The rotor of a drone's outrunner motor needs a top that joins the magnet ring, the shaft and the propeller adapter. Heights are from the ring's upper edge.

- Magnet ring: 46 mm outside, with a recess 44.2 mm across and 2.7 mm deep in its upper edge; bonded on.
- Shaft: a 6.02 mm seat from +9 to +14.5, above a 7.8 mm shoulder.
- Adapter: its underside is at +13. It has a 9 mm centring hole through a 2 mm floor and takes four M2.5 screws on a 14 mm circle. Two 2 mm drain holes, 10.5 mm from the axis, must stay open.
- The windings reach up to -1 and out to 18.4 mm from the axis.
- Torque 0.44 Nm peak; speed up to 9,900 rpm.
- The motor is cooled by air and runs wet with sea water, which must not collect in it.
- Yearly need: 4,000.

Three diameters must run true to each other at 9,900 rpm, so this is a turned part, in anodised 6061. The spigot for the magnet ring and the shaft's bore are cut in one chucking.

The spigot is 44.16 mm across and 2.5 mm long, so the ring seats on its edge before the spigot reaches the bottom of the recess. The wall above is 1.9 mm, and the top is a 2 mm web. In the middle a neck 19 mm across rises to the adapter. It makes the metal 4 mm thick for the M2.5 threads, ends just where the adapter's drains begin, and leaves a 2 mm gap for their water. An 8.96 mm pilot on top centres the adapter.

The shaft is pressed into a 6 mm bore, with 0.02 mm of interference. Torque goes from the ring to the four screws, 0.44 / (4 x 0.007) = 16 N each, so the press fit carries almost none. Six 8 mm windows let air through and water out.

The part in CadQuery (millimetres):

```python
"""Motor bell. The magnet ring's upper edge, from which the brief gives its heights, is at z = 28."""

import cadquery as cq

ARM_ANGLE = 45  # of the first of the adapter's four screws
CAN_LIP_T = 0.9
BELL_D = 46
BELL_SEAM = 28
BELL_TOP = 39
BELL_ROUND = 3.5
BELL_BORE, BELL_WEB, BELL_SPIGOT_H, BELL_WINDOWS, BELL_WINDOW_D, BELL_WINDOW_R = 42.2, 2, 2.5, 6, 8, 14.8
BELL_NECK_D, ADAPTER_Z = 19, 41
ADAPTER_FLOOR = 2
ADAPTER_PILOT = 9
ADAPTER_PCD = 14
SHAFT_D = 6

BELL_SPIGOT_R, BELL_PILOT_R = BELL_D / 2 - CAN_LIP_T - 0.02, ADAPTER_PILOT / 2 - 0.02
BELL_RIM_Z, BELL_WEB_Z, BELL_PILOT_Z = BELL_SEAM - BELL_SPIGOT_H, BELL_TOP - BELL_WEB, ADAPTER_Z + ADAPTER_FLOOR - 0.5

bell = (
    cq.Workplane("XZ")
    # skirt
    .moveTo(BELL_SPIGOT_R - 0.3, BELL_RIM_Z)
    .lineTo(BELL_SPIGOT_R, BELL_RIM_Z + 0.3)
    .lineTo(BELL_SPIGOT_R, BELL_SEAM)
    .lineTo(BELL_D / 2, BELL_SEAM)
    # crown
    .lineTo(BELL_D / 2, BELL_TOP - BELL_ROUND)
    .tangentArcPoint((BELL_D / 2 - BELL_ROUND, BELL_TOP), relative=False)
    .lineTo(BELL_NECK_D / 2 + 0.5, BELL_TOP)
    .tangentArcPoint((BELL_NECK_D / 2, BELL_TOP + 0.5), relative=False)
    .lineTo(BELL_NECK_D / 2, ADAPTER_Z)
    .lineTo(BELL_PILOT_R, ADAPTER_Z)
    .lineTo(BELL_PILOT_R, BELL_PILOT_Z - 0.3)
    .lineTo(BELL_PILOT_R - 0.3, BELL_PILOT_Z)
    # inside
    .lineTo(SHAFT_D / 2, BELL_PILOT_Z)
    .lineTo(SHAFT_D / 2, BELL_WEB_Z + 0.3)
    .lineTo(SHAFT_D / 2 + 0.3, BELL_WEB_Z)
    .lineTo(BELL_BORE / 2 - 2, BELL_WEB_Z)
    .tangentArcPoint((BELL_BORE / 2, BELL_WEB_Z - 2), relative=False)
    .lineTo(BELL_BORE / 2, BELL_RIM_Z)
    .close()
    .revolve(360, (0, 0, 0), (0, 1, 0))
)

vents = (
    cq.Workplane("XY")
    .polarArray(BELL_WINDOW_R, 0, 360, BELL_WINDOWS)
    .circle(BELL_WINDOW_D / 2)
    .extrude(BELL_PILOT_Z)
)
screw_holes = (
    cq.Workplane("XY")
    .polarArray(ADAPTER_PCD / 2, ARM_ANGLE, 360, 4)
    .circle(1.25)
    .extrude(BELL_PILOT_Z)
)

result = bell.cut(vents).cut(screw_holes)
```
